A six-armed drone needs a removable cover over its electronics, 500 a year, that sheds rain and lets satellite and 2.4 GHz signals through. The datum is the centre of the body's rim, with y toward the nose. The rim has six shoulders, 52 mm wide, whose faces lie 151 mm out at every 60° from the x axis. Nose and tail are 60 mm wide at y = ±150, and the waists run from (±98, ±26) to (±80, ±87). Each shoulder's face is open for 47 mm; metal fills most of the opening, up to 0.75 mm below the rim, and the body drains the water that enters there. On the rim lies a 1.5 mm rubber gasket, to be squeezed to 1.1 mm. At each shoulder's middle, 139 mm out, an upright M3 thread opens in a metal face 2.2 mm below the rim that rises outward by 9°. Beneath sit a 40 × 58 mm controller in the centre, 36 mm above the rim, and units at y = ±80 that reach 32 mm, all with plugs or leads.

Signals must pass and the cover comes off for service, so I choose a tough plastic, PC-ABS, injection moulded with a 2 mm wall.

The crown stands 60 mm above the rim, which leaves about 20 mm over the controller for plugs and leads. Its cambered spine and curved flanks shed water and stiffen the thin roof. The dome's sides lean by 9° and so release easily from a two-plate mould.

Six ears follow the shoulders. Under each a hollow post, 7.2 mm at the top, reaches down to the metal face and is cut to its 9° slope. The screws therefore clamp post on metal, and the gasket stops close to 1.1 mm, provided that they are tightened to no more than 0.3 N m. That pulls with some 500 N and puts 20 MPa on the post's foot of 25 mm²; at 0.8 N m the foot would reach 53 MPa and yield. Without posts, the screws would bend the ears and crush the rubber. Across the shoulders' openings the gasket hangs free and leaves a slit of about 0.35 mm above the metal; rain that enters there is left to the body's drains. The post's walls are about 1.7 mm, to bear the screws. That is more than the usual 60% of the skin, or 1.2 mm, so sink marks will show on the ears, but they lie round the screws, mostly under their washers. Each ear ramps up to the dome behind its screw, which ties the two together.

CAD program (build123d, mm):

```python
"""Canopy. The origin lies 463 mm below the centre of the body's rim."""

import math
from build123d import *

ARM_ANGLES = range(0, 360, 60)
DIHEDRAL = 9
SHOULDER_R, SHOULDER_HALF, SHOULDER_Z = 151, 26, 442.5
BODY_TOP = 463
WAIST_R, FLANK_R, TAIL_Y, TAIL_HALF = 98, 115, 150, 30
GASKET_GAP = 1.1
CANOPY_WALL = 2
EAR_TOP = 480
CANOPY_SCREW_R = 139
CANOPY_Z = BODY_TOP + GASKET_GAP
EAR_RAMP, EAR_RISE = 133, 9
ROOF_ROWS = [(-156, 488, 28, 470), (-105, 506, 35, 478), (-52, 518, 40, 485), (0, 523, 42, 488), (52, 521, 41, 486), (105, 511, 36, 480), (156, 489, 28, 470)]
ROOF_HALF = 104
STUB_TOP = 20
Z = (0, 0, 1)
NZ = (0, 0, -1)
CUT, KEEP = Mode.SUBTRACT, Mode.INTERSECT
SIDES = (-1, 1)


def tan(degrees):
    return math.tan(math.radians(degrees))


def polar(r, angle, across=0):
    """The point r along the direction angle, and across to its left."""
    c, s = math.cos(math.radians(angle)), math.sin(math.radians(angle))
    return r * c - across * s, r * s + across * c


def level(z):
    return Plane.XY.offset(z)


def across(y):
    """The x-z sketch plane at y; it faces -y."""
    return Plane.XZ.offset(-y)


def rect(u0, u1, v0, v1, r=0):
    return [(u0, v0, r), (u1, v0, r), (u1, v1, r), (u0, v1, r)]


def centred(length, width, r=0, at=(0, 0)):
    return rect(at[0] - length / 2, at[0] + length / 2, at[1] - width / 2, at[1] + width / 2, r)


def mirrored(half):
    """An outline from its right half."""
    return half + [(-p[0], *p[1:]) for p in reversed(half)]


def inset(outline, by):
    """An anticlockwise outline with every side moved inward."""
    moved = []
    for a, b, c in zip(outline[-1:] + outline[:-1], outline, outline[1:] + outline[:1]):
        m, n = (Vector(p[1] - q[1], q[0] - p[0]).normalized() for p, q in ((a, b), (b, c)))
        step = (m + n) * (by / (1 + m.dot(n)))
        moved.append((b[0] + step.X, b[1] + step.Y, *b[2:]))
    return moved


def sketch(outline):
    """A closed outline of corners (u, v) or (u, v, radius)."""
    corners = [p[:2] for p in outline]
    area = sum(a[0] * b[1] - a[1] * b[0] for a, b in zip(corners, corners[1:] + corners[:1]))
    with BuildSketch(mode=Mode.PRIVATE) as drawn:
        Polygon(*(corners if area > 0 else corners[::-1]), align=None)
        for r in sorted({p[2] for p in outline if len(p) > 2 and p[2]}):
            fillet([drawn.vertices().sort_by_distance((*p[:2], 0))[0] for p in outline if p[2:] == (r,)], r)
    return drawn.sketch_local


def pad(plane, outline, amount, taper=0, mode=Mode.ADD, both=False):
    """Extrudes an outline from a plane, or from each of several; with a taper it narrows as it goes."""
    for depth in (amount, -amount) if both else (amount,):
        with BuildPart(mode=Mode.PRIVATE) as feature:
            extrude(sketch(outline), depth, dir=Z)
            if taper:
                draft(feature.faces().filter_by(Plane.XY, reverse=True), Plane.XY, math.copysign(taper, depth))
        add([feature.part.moved(p.location) for p in (plane if isinstance(plane, list) else [plane])], mode=mode)


def boss(points, way, d, length, taper=0, mode=Mode.ADD):
    """Round bosses that start at the points."""
    standing = (Align.CENTER, Align.CENTER, Align.MIN)
    with Locations(*[Plane(origin=p, z_dir=way) for p in points]):
        if taper:
            Cone(d / 2, d / 2 - length * tan(taper), length, align=standing, mode=mode)
        else:
            Cylinder(d / 2, length, align=standing, mode=mode)


def holes(points, way, d, depth, taper=0):
    boss(points, way, d, depth, taper, CUT)


def at_height(points, z):
    return [(p[0], p[1], z) for p in points]


ARM_SEATS = [Rot(0, 0, a) * Pos(SHOULDER_R, 0, SHOULDER_Z) * Rot(0, -DIHEDRAL, 0) for a in ARM_ANGLES]
CANOPY_SCREW_X = (CANOPY_SCREW_R - SHOULDER_R) / math.cos(math.radians(DIHEDRAL)) + STUB_TOP * tan(DIHEDRAL)


def body_outline():
    """Six shoulders, a waist between them on each side, and a blunt nose and tail."""
    quarter = [(SHOULDER_R, SHOULDER_HALF), (WAIST_R, SHOULDER_HALF), polar(FLANK_R, 60, -SHOULDER_HALF), polar(SHOULDER_R, 60, -SHOULDER_HALF),
               polar(SHOULDER_R, 60, SHOULDER_HALF), polar(SHOULDER_R - 7, 60, SHOULDER_HALF), (TAIL_HALF, TAIL_Y)]
    return mirrored([(x, -y) for x, y in reversed(quarter)] + quarter)


def roof_section(y, crown, spine, flank, wall):
    """A cambered spine, a step on each side of it and two curved flanks."""
    crown, flank = crown - wall, flank - wall
    edge, step = crown - 4, crown - 9
    with BuildSketch(across(y), mode=Mode.PRIVATE) as section:
        with BuildLine():
            ThreePointArc((-spine, edge), (0, crown), (spine, edge))
            for s in SIDES:
                Line((s * spine, edge), (s * (spine + 7), step))
                ThreePointArc((s * (spine + 7), step), (s * (spine + 7 + ROOF_HALF) / 2, (step + flank) / 2 + 3.5), (s * ROOF_HALF, flank))
            Polyline((-ROOF_HALF, flank), (-ROOF_HALF, 430), (ROOF_HALF, 430), (ROOF_HALF, flank))
        make_face()
    return section.sketch


def canopy_form(wall):
    """The canopy's outer form, or the room inside a wall: a faceted dome on a plate with six ears."""
    quarter = [(WAIST_R - 1, 24), (79, 85), (49, 135), (TAIL_HALF - 1, TAIL_Y - 1)]
    with BuildPart() as form:
        loft([roof_section(*row, wall * 1.1) for row in ROOF_ROWS])
        pad(level(CANOPY_Z), inset(mirrored([(x, -y) for x, y in reversed(quarter)] + quarter), wall), 62, 9, KEEP)
        steps = ((0, CANOPY_Z), (0.3, CANOPY_Z + 7 - wall / 4), (4, EAR_TOP - wall))
        loft([level(z) * sketch(inset(body_outline(), by + wall)) for by, z in steps], ruled=True)
        # Each ear rises to the dome behind its screw.
        half = SHOULDER_HALF - 4.5 - wall
        ramp = loft([level(EAR_TOP - wall) * sketch(rect(80, EAR_RAMP, -half, half)), level(EAR_TOP + EAR_RISE - wall) * sketch(rect(80, 90, 4 - half, half - 4))], mode=Mode.PRIVATE)
        add([ramp.moved(Rot(0, 0, a)) for a in ARM_ANGLES])
    return form.part


screws = [polar(CANOPY_SCREW_R, a) for a in ARM_ANGLES]
with BuildPart() as canopy:
    add(canopy_form(0))
    add(canopy_form(CANOPY_WALL), mode=CUT)
    boss(at_height(screws, EAR_TOP - 1), NZ, 7.2, 20, 1)  # posts that stand on the shoulders' metal faces
    pad([Plane(seat).offset(STUB_TOP) for seat in ARM_SEATS], centred(12, 12, at=(CANOPY_SCREW_X, 0)), -6, mode=CUT)
    holes(at_height(screws, EAR_TOP), NZ, 3.7, 21, 0.6)

result = canopy.part
```
